A hollow connector block is screwed to the flat top of a motor housing, and this part keeps coolant and oil mist out of the joint. Measured from the block's centre:
- the block's foot is 53 x 39.6 mm, with a square opening of 33.8 mm;
- four M3 screws at (±23, ±13.5) go into blind threads in the housing;
- a cable grommet, an earth terminal and two set screws lie within 15.5 mm of the centre each way and must stay free;
- the gap between foot and housing is 0.8 mm once the screws are tight.

We need 20,000 a year, and the joint must reach IP65.

Both faces are flat, so a flat gasket will do. I cut it with a steel-rule die from 1 mm nitrile sheet, which stands oil. Closing to 0.8 mm squeezes it by a fifth.

It follows the foot at 52.6 x 39 mm. The opening is 32.8 mm square, which clears the parts inside and still leaves a band 3.1 mm wide along the two long sides. The foot's own opening is 0.5 mm larger on each side, so the foot presses 2.6 mm of that band, and this is where the seal is narrowest.

The threads are blind, so water may reach the screws without harm. That lets me open the screw holes to the edge as slots 3.4 mm wide, with no thin rim outside each hole to tear. Between a slot and the opening there are still 4.9 mm of unbroken rubber. The foot presses 4.4 mm of it, and that is the seal there.

The model, in OpenSCAD:

```openscad
// Block gasket.

$fn = 96;

GASKET_T = 1;
CLEAR_3 = 3.4;
BLOCK_W = 39;
BLOCK_WALL = 2.6;
FOOT_W = 53;
FOOT_SCREW_X = 23;
FOOT_SCREW_Y = 13.5;
FOOT_SCREWS = [for (s = [[1, 1], [-1, 1], [-1, -1], [1, -1]]) [s[0] * FOOT_SCREW_X, s[1] * FOOT_SCREW_Y]];

module rounded_rect(w, h, r) {
    offset(r = r)
        square([w - 2 * r, h - 2 * r], center = true);
}

module slot(a, b, d) {
    hull()
        for (p = [a, b])
            translate(p)
                circle(d = d);
}

linear_extrude(GASKET_T)
    difference() {
        rounded_rect(FOOT_W - 0.4, BLOCK_W, 2.5);
        rounded_rect(BLOCK_W - 2 * BLOCK_WALL - 1, BLOCK_W - 2 * BLOCK_WALL - 1, 3);
        for (p = FOOT_SCREWS)  // open to the edge
            slot(p, [p[0] * FOOT_W / 2 / FOOT_SCREW_X, p[1]], CLEAR_3);
    }
```
